- Job: guide a motor's rear bearing, which has to slide as shaft and housing warm up differently.
- Datum: the front of the aluminium bearing wall, z = 0, rearward positive.
- Wall: 30 mm bore from z = 0 to 9.5, then 32 mm to z = 11. A brake's flat back closes the front at z = 0.
- Bearing 6000: 26 mm outside, 8 wide, from z = 0.9. It enters from the rear and is pushed forward by a 45 N spring.
- A cap screwed on at z = 11 enters the seat by 1 mm with a 25.96 mm spigot.
- Load 62 N radial, up to 110 °C.
- Quantity: 5,000 a year.

A bearing that slides in soft aluminium would wear its seat, so the seat is C45, turned and ground.

The outside is 30.06 mm. At 110 °C the wall's bore has grown 30 x 11e-6 x 90 = 0.03 more than the steel, which leaves half the interference. Pressing in closes the seat, so it is ground to 26.04 beforehand and ends as a sliding fit a little over 26.01.

The ring is pressed in from the rear until its 31.6 mm collar, 1.5 long, meets the step in the wall. The cap then covers the collar, and the ring cannot move either way. Its length is the full 11 mm, so one bore guides both the bearing and the cap's spigot. The rear mouth has a 0.5 mm lead-in for them.

The model, in build123d:

```python
"""Rear seat ring."""

from build123d import *

LEAD_IN = 0.5
REAR_BEARING = (10, 15.1, 26, 8)
REAR_RING_D, COLLAR, COLLAR_L = 30, 0.8, 1.5
REAR_RING_FIT = 0.06
REAR_SEAT_OPEN = 0.04
WALL_X = 110
CAP_X = 121


def half_section(*points):
    """A closed outline of (radius, z) to revolve; a third number rounds that corner."""
    with BuildSketch(Plane.XZ) as section:
        Polygon(*[p[:2] for p in points], align=None)
        for p in points:
            if len(p) == 3:
                fillet(section.vertices().sort_by_distance(p[:2])[0], p[2])
    return section.sketch


outer, collar = (REAR_RING_D + REAR_RING_FIT) / 2, REAR_RING_D / 2 + COLLAR
seat, length = (REAR_BEARING[2] + REAR_SEAT_OPEN) / 2, CAP_X - WALL_X
with BuildPart() as ring:
    revolve(half_section((seat, 0), (outer - 0.4, 0), (outer, 1), (outer, length - COLLAR_L), (collar, length - COLLAR_L),
                         (collar, length), (seat + LEAD_IN, length), (seat, length - LEAD_IN)), Axis.Z)

result = ring.part
```
